This link joins a bundle of 40 aluminium foil tabs to a terminal inside a battery cell. Datum: the line where the bundle's upper face meets the plane of the terminal's flat face.

- Terminal: nickel-plated aluminium, upright flat face from 5.3 to 18.3 mm above the datum. In one of the two places it overlaps the tabs' width by only 9 mm.
- Bundle: 15 mm wide. From the datum it falls away at 59.5° from the vertical, passing back under the terminal. All tabs are present over the last 7 mm.
- Both joints are permanent and made in the dry room.
- Current 25 A continuous, 75 A briefly.
- It sits in carbonate electrolyte, so no unlike metal may touch it.
- Two a cell: 200,000 a year.

Both neighbours are aluminium and stand in electrolyte, so the lead is aluminium 1350, which also conducts well and bends easily. It is a stamped strip with one bend, deburred so that it doesn't cut the foils. The terminal's nickel would be an unlike metal against it: the plating must be kept off all of the terminal that stands inside the cell, the flat face included, before the lead is welded on.

The strip is as wide as the tabs, 15 mm, and 1 mm thick: 25/15 = 1.7 A/mm².

One leg is a pad 8 mm long, measured to the bend's corner, which covers the 7 mm where every tab is present. It lies on the bundle's upper face, so the bend turns it 59.5° from the upright leg. The inside radius is 1 mm, equal to the thickness.

The upright leg is 16.4 mm long. It laps the terminal by 12 mm and ends about 1 mm below the top of the flat. With 9 mm of shared width, that leaves room for an ultrasonic weld of 6 × 9 mm.

CAD program (OpenSCAD, mm):

```openscad
// Positive lead. Every tab of a pack laps 7 mm under the pad; the upright lies on the terminal's flat face.
// Origin at the middle line's corner in the bend, 0.5 mm out from that face and 0.9 mm above the brief's datum.

$fn = 96;

HEIGHT = 266;
FLOOR = 3.5;
DRAFT = 0.5;
SUMP_DEEP = 8;
SUMP_FLOOR = 4;
FOOT_T = 8;
FOOT_H = 20;
LEAD_T = 1;
LEAD_R = 1;
LEAD_PAD = 8;
LEAD_LAP = 12;
PAIRS = 40;
POS_T = 0.18;
NEG_T = 0.12;
FILM_T = 0.03;
POS_H = 200;
OVERHANG = 1.5;
TAB_W = 15;
TAB_H = 6;
SPACER_T = 3.6;
SLEEVE_T = 0.2;
NEG_H = POS_H + 2 * OVERHANG;
PLATE_PITCH = POS_T + NEG_T + 2 * FILM_T;
PACK_T = PAIRS * PLATE_PITCH + NEG_T + 2 * FILM_T;
STACK_T = SPACER_T + 2 * PACK_T;
STACK_H = NEG_H + 2 * OVERHANG;
STACK_Z = FLOOR + SLEEVE_T;
FOLD_Z = STACK_H + TAB_H;
SHOULDER_Z = HEIGHT - SUMP_DEEP - SUMP_FLOOR;
LEAD_Y = (FOOT_T + LEAD_T) / 2;
LEAD_TOP = SHOULDER_Z - FOOT_H + LEAD_LAP;

// The angle from upright at which the tabs of a pack close up, face to face, into one bundle.
function lean(thick) = acos(thick / PLATE_PITCH);

// The fold of a pack's first tab, as [y, z] from the stack's middle and foot.
function fold(count) =
    let (y = PACK_T / 2 + (1 - count) / 2 * PLATE_PITCH)
    [-STACK_T / 2 + y * cos(DRAFT) - FOLD_Z * sin(DRAFT),
     y * sin(DRAFT) + FOLD_Z * cos(DRAFT)];

// The height of a lead's bend when its pad lies on the bundle's top tab.
function lead_z(thick, count) =
    let (f = fold(count), angle = lean(thick) - DRAFT)
    STACK_Z + f[1] + (LEAD_Y - f[0]) / tan(angle) + (thick + LEAD_T) / 2 / sin(angle);

function arc(centre, r, from, to) =
    let (n = ceil($fn / 4))
    [for (i = [0 : n]) let (a = from + (to - from) * i / n) centre + r * [cos(a), sin(a)]];

// A strip bent once, its middle line's corner at the origin.
module lead_profile(turn, top) {
    mid_r = LEAD_R + LEAD_T / 2;
    centre = [-mid_r, mid_r * tan(turn / 2)];
    pad = -LEAD_PAD * [sin(turn), cos(turn)];
    across = LEAD_T / 2 * [cos(turn), -sin(turn)];

    polygon(concat(
        [pad + across],
        arc(centre, LEAD_R + LEAD_T, -turn, 0),
        [[LEAD_T / 2, top], [-LEAD_T / 2, top]],
        arc(centre, LEAD_R, 0, -turn),
        [pad - across]
    ));
}

rotate([90, 0, 90])
    linear_extrude(height = TAB_W, center = true)
        lead_profile(lean(POS_T) - DRAFT, LEAD_TOP - lead_z(POS_T, PAIRS));
```
